Close the front of a robot gripper's frame over its electronics. Heights count from the tool face, widths from the centre line, depths forward from the frame's flat front.

- Frame: M3 threads, 6 mm deep, at widths ±29, heights 13 and 48. A plate below ends at height 6.
- Circuit board, 40 × 50 mm, centred at height 65; its parts reach depth 12.4. A USB socket, 8.2 mm high and 3.1 mm wide, reaches depth 14 at height 67 and must stay usable.
- The motor bulges 4 mm forward between heights 10 and 47.
- A 3 mm lamp shows at height 22, on the centre line.
- An M8 × 0.5 cable socket, 10 mm collar, sits at height 32, 14 mm left of centre.
- Two finger pivots, at widths ±16 and height 109, have moving eyes of 5 mm radius in front of the frame.

Expect knocks from cups and daily wiping. Needed: 4,000 a year.

A thin shell that must take knocks and hold a threaded socket suits die-cast A380, and 4,000 a year pays for the die. It is painted afterwards.

The shell is 15 mm deep with a 2 mm wall, so 13 mm is free inside and the board's parts clear by 0.6 mm. Only the USB socket is taller; it enters a 4 × 9 mm slot. The sides lean 2.8°, which lets the casting leave the die, and the front edges are rounded, except the lowest.

The USB socket's face lies 1 mm below the shell's front, and a USB plug's moulded grip is larger than the slot, so on a plain wall it would stop up to 1 mm before the plug is home. A recess round the slot, 9 mm wide, 13 mm high and 1 mm deep, brings the wall there level with the socket. It leaves a ledge 1 mm thick and at least 2 mm wide round the slot, and the full wall beside it meets the knocks first.

The slot alone would let a wet cloth reach the socket and the board. A rubber plug therefore sits in the socket whenever no cable is in. Its lip, 7 × 12 mm and 1 mm thick, lies in the recess and covers the slot's edge by 1.5 mm all round; the 1 mm left at each side lets a fingernail lift it. With a cable in, the slot is open, so the gripper is wiped only with the rubber plug in place.

The top is a gable. A flat top at its ridge height of 107 mm would run into the finger eyes at ±16 mm; the slopes pass them with about 4 mm to spare. Below, the shell starts at 6.2 mm, just clear of the plate.

The body is 50 mm wide, too narrow for the screws at ±29 mm, so flat ears 2 mm thick spread to ±33 mm with four 3.4 mm holes.

The cable socket's thread is cut in the front wall: 2 mm gives four turns at 0.5 mm pitch. The lamp's hole is 3.1 mm.

The part in CadQuery (millimetres):

```python
"""Front cover."""

import cadquery as cq

CLEAR = {2.5: 2.9, 3: 3.4, 4: 4.5, 5: 5.5, 6: 6.6}
ADAPTER_PLATE = 6
COVER_HALF, COVER_DEPTH, COVER_EAVES, COVER_RIDGE, COVER_WALL, EAR_HALF, EAR_TOP = 25, 15, 92, 107, 2, 33, 53
COVER_SCREWS = [(y, z) for y in (-29, 29) for z in (13, 48)]
LAMP_AT, INLET_AT, SERVICE_AT = (0, 22), (14, 32), (0, 67)


def both_sides(points):
    """An outline from its +x half."""
    return points + [(-x, y) for x, y in points[::-1]]


def cover_body(inset):
    """The gabled bulge of a gripper cover. Its open side lies on z = 0, and y runs up the gripper."""
    half, foot = COVER_HALF - inset, ADAPTER_PLATE + 0.2 + inset
    eaves, ridge = COVER_EAVES - 0.6 * inset, COVER_RIDGE + 2 - 1.2 * inset
    points = [(half, foot), (half, eaves), (0, ridge), (-half, eaves), (-half, foot)]
    profile = cq.Face.makeFromWires(cq.Wire.makePolygon([cq.Vector(*p) for p in points], close=True))
    profile = profile.fillet2D(7 - inset, [v for v in profile.Vertices() if abs(v.Center().y - eaves) < 0.01])
    profile = profile.fillet2D(9 - inset, [v for v in profile.Vertices() if abs(v.Center().y - ridge) < 0.01])
    return (
        cq.Workplane("XY")
        .add(profile.outerWire())
        .toPending()
        .extrude(COVER_DEPTH - inset, taper=2.8)
        .edges(">Z")
        .filter(lambda e: inset > 0 or e.Center().y > foot + 2)
        .fillet(4 - inset)
    )


def cover_skin():
    ears = (
        cq.Workplane("XY")
        .polyline(both_sides([(EAR_HALF, ADAPTER_PLATE + 2), (EAR_HALF, EAR_TOP), (COVER_HALF - 2, EAR_TOP + 8)]))
        .close()
        .extrude(COVER_WALL)
        .edges("|Z and (<X or >X)")
        .fillet(3)
    )
    return cover_body(0).union(ears)


SERVICE_SLOT = (9, 4)
GRIP_RECESS, GRIP_DEPTH = (9, 13, 1.5), 1  # width, height and corner radius; takes a USB plug's grip, or the lip of the rubber plug that closes the slot


def make_rear_cover():
    screw_holes = cq.Workplane("XY").pushPoints(COVER_SCREWS).circle(CLEAR[3] / 2).extrude(COVER_WALL)
    return cover_skin().cut(cover_body(COVER_WALL)).cut(screw_holes)


front = cq.Workplane("XY", origin=(0, 0, COVER_DEPTH))
slot = front.pushPoints([SERVICE_AT]).slot2D(*SERVICE_SLOT, 90).extrude(-COVER_WALL)

# brings the wall round the slot level with the USB socket
grip = (
    front.pushPoints([SERVICE_AT])
    .rect(*GRIP_RECESS[:2])
    .extrude(-GRIP_DEPTH)
    .edges("|Z")
    .fillet(GRIP_RECESS[2])
)

lamp = front.pushPoints([LAMP_AT]).circle(3.1 / 2).extrude(-COVER_WALL)
inlet = front.pushPoints([(-INLET_AT[0], INLET_AT[1])]).circle(8 / 2).extrude(-COVER_WALL)

result = make_rear_cover().cut(slot).cut(grip).cut(lamp).cut(inlet)
```
